An iron foundry makes 4,000 gerotor oil motors a year and needs the part that closes the rear, feeds the rotors at 152 bar and returns oil at 10 bar, without a leakage hose. From the shaft's axis, seen from behind, rotor pockets pass at 19.5 mm radius about a point 1.4 mm low, 17.6 mm wide at the bottom and 7.2 at the top, where they change sides; a 60 × 2 mm O-ring centred 2.8 mm low surrounds them, a 6 mm dowel stands 20 mm left and 35 up, a 5 mm one opposite, four 5/16 in screws clamp on a 66 mm square, and a 20.64 × 19.05 mm needle bearing carries the shaft. A 3/4-16 pressure adapter enters left and a 7/8-14 return adapter right, with hexagons of 28.6 and 31.75 mm, and a 3/8-24 cone-tipped screw from the right must open a bypass between them.

The plate is sand cast in GJL-300, then drilled, tapped and ground on its front face, which seals the rotors. With half the 65 mm sealed circle under pressure, oil pushes it off with 15.2 × 3,320 / 2 = 25 kN, or 6.3 kN a screw on average and about 9 kN on the pressure side.

Two kidney ports, 8 mm deep, meet the port drillings from behind. The lands between them are 17.6 and 7.2 mm wide, like the pockets that cross them, so no pocket joins pressure to return.

The adapters sit 37 mm apart, which leaves 2 mm between the hexagons' corners, and 15.5 mm below the axis. At axis height the larger thread would cut into the bearing's pocket; here 2.7 mm of iron remains.

The bypass screw's bore crosses the return port and ends at a 5 mm drilling into the pressure port. The cone shuts that drilling's edge. A slot 1.5 mm deep leads oil from the bearing to the return kidney, so leakage needs no hose of its own.

CAD program (CadQuery, mm):

```python
"""End plate."""

from math import cos, radians, sin, tan
import cadquery as cq

UNF_3_8 = (9.53, 1.058, 8.5)
UNF_3_4, UNF_7_8 = (19.05, 1.588, 17.5), (22.23, 1.814, 20.5)
DRAFT = 1.5
EDGE = 0.4  # chamfer on the cut edges that a hand meets
CLEAR_5_16 = 8.5
MOTOR_CORNER = (40.5, 40.5)
MOTOR_MID = (42, 44)
MOTOR_DROP = 1
END_BOLTS = 66
BOSS_R = 11
GATE_PAD_Y = 16
GATE_PAD_T = 8
NOTCH_R = 8.5
END_STEP = 0.5
PIP_W = 6
PIP_H = 2.5
END_T, END_CORNER_T, END_SEAT, END_PART, END_SPOT_D, BOSS_X = 33.5, 28, 23, 14.8, 13, 47
NEEDLE_D = 20.64
POCKET_T = 20
NEEDLE_SINK, NEEDLE_LEAD = 0.6, 0.35  # the cup lies under the face beside the rotors and leaves the drain open
OFFSET = 2.8
KIDNEY_R = 19.5
KIDNEY_W = 8
KIDNEY_T = 8
KIDNEY_ENDS = (-49, 67)  # each land is as wide as the pocket that crosses it: 17.6 at the largest, 7.2 at full mesh
DRAIN_T = 1.5
FACE_RING, FACE_GROOVE_W, FACE_GROOVE_T = 60, 2.5, 1.55
DOWELS = [(-20, 35, 6), (20, -35, 5)]
DOWEL_T = 7
DOWEL_PLAY = (0.02, 0.06)  # the large dowel locates, the small one only stops turning
PORT_X = 18.5
PORT_Y = -15.5
PORT_DRILL = 27.5
PORT_CONE = 2.5
PORT_ANGLE = 15
PRESSURE = dict(x=-PORT_X, stud=UNF_3_4, tap=17.5, mouth=20.6)  # SAE J1926 -8
TANK = dict(x=PORT_X, stud=UNF_7_8, tap=20.5, mouth=23.9)  # SAE J1926 -10
BYPASS_D = 5
BYPASS_DRILL = 59
BYPASS_SEAT = 5
BYPASS_TAP = 17


def square(side):
    return [(x * side / 2, y * side / 2) for x, y in ((1, 1), (-1, 1), (-1, -1), (1, -1))]


def turned(*corners):
    """A round body from its half section in (radius, z)."""
    return cq.Workplane("XZ").polyline(corners).close().revolve(360, (0, 0, 0), (0, 1, 0))


def barrel(grow=0):
    """A square with bowed sides."""
    x, y = [v + grow for v in MOTOR_CORNER]
    a, b = [v + grow for v in MOTOR_MID]
    low, mid, high = -y - MOTOR_DROP, -MOTOR_DROP, y - MOTOR_DROP
    return (
        cq.Sketch()
        .arc((x, low), (a, mid), (x, high))
        .arc((x, high), (0, b - MOTOR_DROP), (-x, high))
        .arc((-x, high), (-a, mid), (-x, low))
        .arc((-x, low), (0, -b - MOTOR_DROP), (x, low))
        .assemble()
        .reset()
        .vertices()
        .fillet(3)
    )


def drafted(sketch, start, end, angle=DRAFT):
    """A face drawn from z = start to end, narrowing on the way."""
    return cq.Workplane("XY", origin=(0, 0, start)).placeSketch(sketch).extrude(end - start, taper=angle)


def end_casting():
    # carries the ports, notched for the screw heads
    spread = (END_T - END_CORNER_T) * tan(radians(3))
    notches = (
        cq.Sketch()
        .push(square(END_BOLTS + 3 * NOTCH_R))
        .rect(5 * NOTCH_R + 2 * spread, 5 * NOTCH_R + 2 * spread)
        .reset()
        .vertices()
        .fillet(NOTCH_R + spread)
    )
    pad = drafted(barrel(-0.6), END_CORNER_T, END_T, 3).cut(drafted(notches, END_T, END_CORNER_T, 3))

    boss = (
        cq.Workplane("XY", origin=(0, PORT_Y, END_PART))
        .polyline([(-BOSS_X - 0.5, 0), (-BOSS_X, BOSS_R), (BOSS_X, BOSS_R), (BOSS_X, 0)])
        .close()
        .revolve(360, (0, 0, 0), (1, 0, 0))
        .edges("%CIRCLE")
        .edges("<X")
        .fillet(2)
    )

    gate = (
        cq.Sketch()
        .polygon([
            (9 - BOSS_X, PORT_Y),
            (9 - BOSS_X, GATE_PAD_Y + 7),
            (0.5 - BOSS_X, GATE_PAD_Y),
            (0.5 - BOSS_X, PORT_Y),
            (9 - BOSS_X, PORT_Y),
        ])
        .vertices("<X and (not <Y)")
        .fillet(3)
    )
    gate_pad = drafted(gate, END_PART, END_PART + GATE_PAD_T, 3).faces(">Z").edges().fillet(1.5)

    pip = (
        cq.Sketch()
        .polygon([
            (1 - BOSS_X, PORT_Y - PIP_W / 2),
            (1 - BOSS_X, PORT_Y + PIP_W / 2),
            (-BOSS_X - PIP_H, PORT_Y),
            (1 - BOSS_X, PORT_Y - PIP_W / 2),
        ])
        .vertices("<X")
        .fillet(1)
    )

    return (
        drafted(barrel(), END_PART, 0)
        .union(drafted(barrel(END_STEP), END_PART, END_CORNER_T))  # steps out at the parting
        .union(pad)
        .union(boss)
        .union(gate_pad)
        .union(drafted(pip, END_PART, END_PART - BOSS_R + 2))  # the pip runs to the parting
    )


def kidney():
    low, high = KIDNEY_ENDS
    inner, outer = KIDNEY_R - KIDNEY_W / 2, KIDNEY_R + KIDNEY_W / 2

    def at(r, angle):
        return (r * cos(radians(angle)), r * sin(radians(angle)))

    return (
        cq.Workplane("XY", origin=(0, -OFFSET / 2, 0))
        .moveTo(*at(outer, low))
        .threePointArc(at(outer, (low + high) / 2), at(outer, high))
        .tangentArcPoint(at(inner, high), relative=False)
        .threePointArc(at(inner, (low + high) / 2), at(inner, low))
        .tangentArcPoint(at(outer, low), relative=False)
        .close()
        .extrude(KIDNEY_T)
    )


def port_bore(port):
    """SAE J1926-1: the cone that wedges the O-ring, then 45 degrees down to the thread."""
    foot = port["mouth"] / 2 - PORT_CONE * tan(radians(PORT_ANGLE))
    thread, core = port["stud"][0] / 2, port["stud"][2] / 2
    return turned(
        (0, 0),
        (port["mouth"] / 2, 0),
        (foot, -PORT_CONE),
        (thread, thread - foot - PORT_CONE),
        (thread, -port["tap"]),
        (core, -port["tap"]),
        (core, -PORT_DRILL),
        (0, -PORT_DRILL),
    )


body = end_casting()
body = body.faces("<Z").edges().chamfer(EDGE)
body = body.faces(">Z").edges().chamfer(EDGE)
body = body.faces(">X").edges().chamfer(EDGE)  # the bypass boss

# What is sunk into the face beside the rotors: kidneys, a drain to the return side, the O-ring groove, dowel holes
body = body.cut(kidney()).cut(kidney().mirror("YZ"))
body = body.cut(
    turned(
        (0, 0),
        (NEEDLE_D / 2 + NEEDLE_LEAD, 0),  # leads the cup in
        (NEEDLE_D / 2, NEEDLE_SINK),
        (NEEDLE_D / 2, POCKET_T),
        (0, POCKET_T),
    )
)
body = body.cut(cq.Workplane("XY").box(KIDNEY_R, KIDNEY_W, DRAIN_T, centered=(False, True, False)))
body = body.cut(
    cq.Workplane("XY", origin=(0, -OFFSET, 0))
    .circle(FACE_RING / 2 + FACE_GROOVE_W)
    .circle(FACE_RING / 2)
    .extrude(FACE_GROOVE_T)
)
for (x, y, d), play in zip(DOWELS, DOWEL_PLAY):
    fit, drill = (d + play) / 2, (d - 0.2) / 2
    dowel_hole = turned(
        (0, 0),
        (fit, 0),
        (fit, DOWEL_T),
        (drill, DOWEL_T),
        (drill, DOWEL_T + 1),
        (0, DOWEL_T + 1 + drill * tan(radians(20))),
    )
    body = body.cut(dowel_hole.translate((x, y, 0)))

# Screw holes, spot-faced and countersunk at the corners
screw_hole = turned(
    (0, 0),
    (CLEAR_5_16 / 2, 0),
    (CLEAR_5_16 / 2, END_SEAT),
    (END_SPOT_D / 2, END_SEAT),
    (END_SPOT_D / 2, END_CORNER_T - EDGE),
    (END_SPOT_D / 2 + 2 * EDGE, END_CORNER_T + EDGE),
    (0, END_CORNER_T + EDGE),
)
for x, y in square(END_BOLTS):
    body = body.cut(screw_hole.translate((x, y, 0)))

for port in (PRESSURE, TANK):
    body = body.cut(port_bore(port).translate((port["x"], PORT_Y, END_T)))

# The bypass bore, from the end of its boss
bypass = (
    cq.Workplane("XY", origin=(BOSS_X, PORT_Y, END_PART))
    .polyline([
        (0, 0),
        (0, UNF_3_8[0] / 2),
        (-BYPASS_TAP, UNF_3_8[0] / 2),
        (-BYPASS_TAP, UNF_3_8[2] / 2),
        (BYPASS_SEAT - BOSS_X, UNF_3_8[2] / 2),
        (BYPASS_SEAT - BOSS_X, BYPASS_D / 2),
        (-BYPASS_DRILL, BYPASS_D / 2),
        (-BYPASS_DRILL - BYPASS_D / 2 * tan(radians(20)), 0),
    ])
    .close()
    .revolve(360, (0, 0, 0), (1, 0, 0))
)

result = body.cut(bypass)
```
